A plastic anvil drum in a grafting pruner needs a post to sit on. The post passes through the frame's hook and takes the whole force of the cut; the plastic cover round the drum must take none.

From the hook's front face backwards: hook 3.5 mm thick with a 6.5 mm hole; drum 17.5 mm long, its bore 6.6 mm at the hook and 6.9 mm at the far end; washer 1.2 mm thick with a 5.3 mm bore; M5 self-locking nut, 6.2 mm high. In front of the hook, the cover leaves a round opening 9.8 mm wide and 3.4 mm deep. Nothing should stand out of it, as the hand and twigs brush past.

The blade presses the drum sideways with up to 720 N, centred 9.6 mm behind the hook's rear face. The owner loosens the nut to turn the drum. It will get wet. 50,000 a year.

The post is a cantilever from the hook, so bending sets its diameter. Taken to the middle of the hook, 720 N at 11.4 mm gives 8.2 Nm. On a 6.45 mm post that is about 310 MPa. An M5 thread carried through the hook would be far weaker and would dig into the plastic.

So the screw is plain at 6.45 mm for 19.5 mm, close in the hook's hole and smooth along the drum's bore. It stops 1.5 mm short of the drum's end, so that the washer presses on the drum and not on the shoulder. M5 thread then runs to 30.5 mm, 2.1 mm past the nut.

The head is 8.5 mm across and 3.2 mm high, just below the cover's surface, with a cross recess to hold it while the nut turns.

It is cold headed from 23MnB4 wire, thread rolled, hardened and tempered to class 10.9, which yields near 900 MPa, and plated.

CAD program (FreeCAD, mm):

```python
"""Anvil screw."""

import FreeCAD as App
import Part
from FreeCAD import Vector

PLAY = 0.05
ANVIL_HOLE = 6.5
RECESS_L = 4.8
RECESS_W = 1.2
RECESS_DEPTH = 2.2
ANVIL_SCREW = (8.5, 3.2), [(ANVIL_HOLE - PLAY, 19.5), (5, 30.5)]  # a post that fits the hook and bears the anvil along its bore


def cross_recess():
    along_x = Part.makeBox(RECESS_L, RECESS_W, RECESS_DEPTH, Vector(-RECESS_L / 2, -RECESS_W / 2, 0))
    along_y = Part.makeBox(RECESS_W, RECESS_L, RECESS_DEPTH, Vector(-RECESS_W / 2, -RECESS_L / 2, 0))
    return along_x.fuse(along_y).removeSplitter()


def edges_at(shape, z):
    return [e for e in shape.Edges if abs(e.CenterOfMass.z - z) < 1e-4]


def shoulder_screw(pan, steps):
    across, height = pan
    screw = Part.makeCylinder(across / 2, height, Vector(0, 0, -height))
    screw = screw.makeFillet(height / 2, edges_at(screw, -height))
    for size, length in steps:
        screw = screw.fuse(Part.makeCylinder(size / 2, length))
    screw = screw.removeSplitter()
    screw = screw.makeChamfer(0.5, edges_at(screw, screw.BoundBox.ZMax))
    return screw.cut(cross_recess().translated(Vector(0, 0, -height)))


def make_anvil_screw():
    return shoulder_screw(*ANVIL_SCREW)


result = make_anvil_screw()
Part.show(result)
```
